The plastic hood over a robot's arm needs something to stand on. The arm is an upright beam 8 mm thick, with M3 threads in its top edge at y = −152, −97, −12 and 52 mm along the arm. The hood's three pillars belong 30 mm to one side of the beam's middle, at y = −139, −93 and 48; each ends in an M4 stud 5 mm long. The top edge of a moving ribbon cable runs 5.8 mm below the beam's top edge. A circuit board starts at y = 82. Allow for a 30 N knock on any pillar. 100 a year, indoors.

All the fixings lie in one plane, so a flat plate does the job with no fold. It is laser-cut from 4 mm aluminium 5052-H32, tapped in a jig and anodised black.

The studs set the thickness: 4 mm gives an M4 thread nearly six turns. The 5 mm stud then stands out 1 mm below, still 4.8 mm above the ribbon. Strength follows easily. A 30 N knock acts 26 mm from the beam's side, and over a 50 mm strip that is about 6 MPa.

The plate runs from y = −162 to 58, just past the end screws and well short of the circuit board. Across the arm it reaches from 5 mm behind the beam's middle to 64 mm in front. Its corners have 6 mm radii.

The part in FreeCAD (millimetres):

```python
"""Hood tray. The beam's middle lies on x = 28 and its top edge on z = 62; y is as in the brief."""

import FreeCAD as App
import Part
from FreeCAD import Vector

TRAY_T = 4
BEAM_X = (24, 32)
BEAM_Z = (-22, 62)
TRAY_X, TRAY_Y, TRAY_SCREWS = (24, 92), (-162, 58), (-152, -97, -12, 52)
HOOD_SCREW_X = 58
HOOD_SCREWS = [(-139, 15), (-93, 25), (48, 25)]
TRAY_TOP = BEAM_Z[1] + TRAY_T
CLEARANCE = {2: 2.4, 2.5: 2.9, 3: 3.4, 4: 4.5, 5: 5.5, 6: 6.6}
UP = Vector(0, 0, 1)


def mid(pair):
    return (pair[0] + pair[1]) / 2


def span(pair):
    return pair[1] - pair[0]


def hole(shape, points, way, d, depth):
    """Round holes in a face that looks along way."""
    return shape.cut([Part.makeCylinder(d / 2, depth, Vector(*p), -way) for p in points])


def rounded(xs, ys, zs, r):
    box = Part.makeBox(span(xs), span(ys), span(zs), Vector(xs[0], ys[0], zs[0]))
    return box.makeFillet(r, [e for e in box.Edges if e.BoundBox.ZLength > span(zs) / 2])


tray = rounded((TRAY_X[0] - 1, TRAY_X[1]), TRAY_Y, (BEAM_Z[1], TRAY_TOP), 6)
tray = hole(tray, [(mid(BEAM_X), y, TRAY_TOP) for y in TRAY_SCREWS], UP, CLEARANCE[3], TRAY_T)
tray = hole(tray, [(HOOD_SCREW_X, y, TRAY_TOP) for y, _ in HOOD_SCREWS], UP, 4, TRAY_T)

result = tray
Part.show(result)
```
